Readers touch and look at this frame all day: it closes the front of a robot's head and holds the touchscreen there. 150 are needed each year.

Positions are from the screen's middle, depths from the joint with the rear shell:
- The rear shell is 178 x 264 mm with 8 mm corners. A hump, 74 mm wide and 19 mm high with 5.5 mm corners, stands on its top edge. The frame continues this outline.
- Seven M3 screws come from behind, 4 mm past the joint: at x ±83.5 with y −110, 0 and 110, and at (0, 126.5).
- Glass: 156 x 242 x 5 mm, its front at 6.3 mm, supported from behind. Lit area: 146 x 232 mm.
- A foam seal, 1 mm when squeezed, lies on the glass.
- A camera, 66 x 12 x 8 mm, looks out of the hump 140 mm up; its raised window is 59.5 x 8.5 mm.
- No screws in sight.

The stack sets the depth: glass front at 6.3 mm, 1 mm of squeezed foam, then a lip of 1.7 mm, which makes the frame 9 mm deep. The lip covers 5 mm of the glass all round and ends at the lit area.

So thin a lip would bow between screws. A rib 2 mm wide and 5 mm deep runs round behind it, 1.2 mm clear of the glass, and the outer wall is 2.5 mm. Seven pillars hold M3 inserts, 4 mm long, for the screws from behind, so the front stays plain. Each pillar stops 1.2 mm short of the front face.

The camera looks through a 60 x 9 mm slot in the hump. A 1 mm chamfer breaks the front edge where hands touch it.

I sinter the frame in nylon powder: at 150 a year a mould isn't worth its price. Filling and black paint give the surface that readers see.

The part in CadQuery (millimetres):

```python
"""Bezel. z points to the viewer, and the joint with the rear shell lies at z = 91."""

import cadquery as cq

HEAD_W = 178
HEAD_H = 264
HEAD_CORNER = 8
BUMP = (74, 19)
HEAD_FRONT = -100
HEAD_SPLIT = -91
COVER_T = 2.5
SCREEN, SCREEN_LIT, BEZEL_LIP = (156, 242, 5), (146, 232), 1.7  # 10.8 inch, 16:10
SCREEN_ROOM = 1.2
HEAD_SCREWS = [(x, z) for x in (-83.5, 83.5) for z in (-110, 0, 110)] + [(0, 126.5)]
HEAD_CAMERA = (66, 12, 8)


def plane_at(z):
    return cq.Workplane("XY").workplane(offset=z)


def rounded_block(w, h, r, z, depth, y=0):
    return plane_at(z).center(0, y).rect(w, h).extrude(depth).edges("|Z").fillet(r)


def insert_holes(d, length, depth, places, z):
    wide = plane_at(z).pushPoints(places).circle((d + 1) / 2).extrude(length)
    deep = plane_at(z).pushPoints(places).circle((d + 0.4) / 2).extrude(depth)
    return wide.union(deep)


def head_block(inset, z, depth):
    head = rounded_block(HEAD_W - 2 * inset, HEAD_H - 2 * inset, HEAD_CORNER - inset, z, depth)
    bump = rounded_block(
        BUMP[0] - 2 * inset, 2 * (BUMP[1] - inset), 5.5 - inset, z, depth, y=HEAD_H / 2
    )
    return head.union(bump)


HEAD_CAMERA_Y = HEAD_H / 2 + BUMP[1] / 2 - 1.5

front, rim = -HEAD_FRONT, -HEAD_SPLIT

bezel = head_block(0, rim, front - rim).faces(">Z").edges().chamfer(1)
bezel = bezel.cut(head_block(COVER_T, rim, front - BEZEL_LIP - rim))

bosses = plane_at(rim).pushPoints(HEAD_SCREWS).circle(4.2).extrude(front - rim - 1.2)
bezel = bezel.union(bosses)

# this rib stiffens the lip round the screen
rib = (
    plane_at(front - BEZEL_LIP)
    .rect(SCREEN[0] + 2 * SCREEN_ROOM + 4, SCREEN[1] + 2 * SCREEN_ROOM + 4)
    .rect(SCREEN[0] + 2 * SCREEN_ROOM, SCREEN[1] + 2 * SCREEN_ROOM)
    .extrude(-5)
)
bezel = bezel.union(rib)

window = rounded_block(*SCREEN_LIT, 2, front, -BEZEL_LIP)
camera_slot = (
    plane_at(front)
    .center(0, HEAD_CAMERA_Y)
    .slot2D(HEAD_CAMERA[0] - 6, HEAD_CAMERA[1] - 3)
    .extrude(-BEZEL_LIP)
)
bezel = bezel.cut(window).cut(camera_slot)

bezel = bezel.cut(insert_holes(3, 4, 6, HEAD_SCREWS, rim))

result = bezel
```
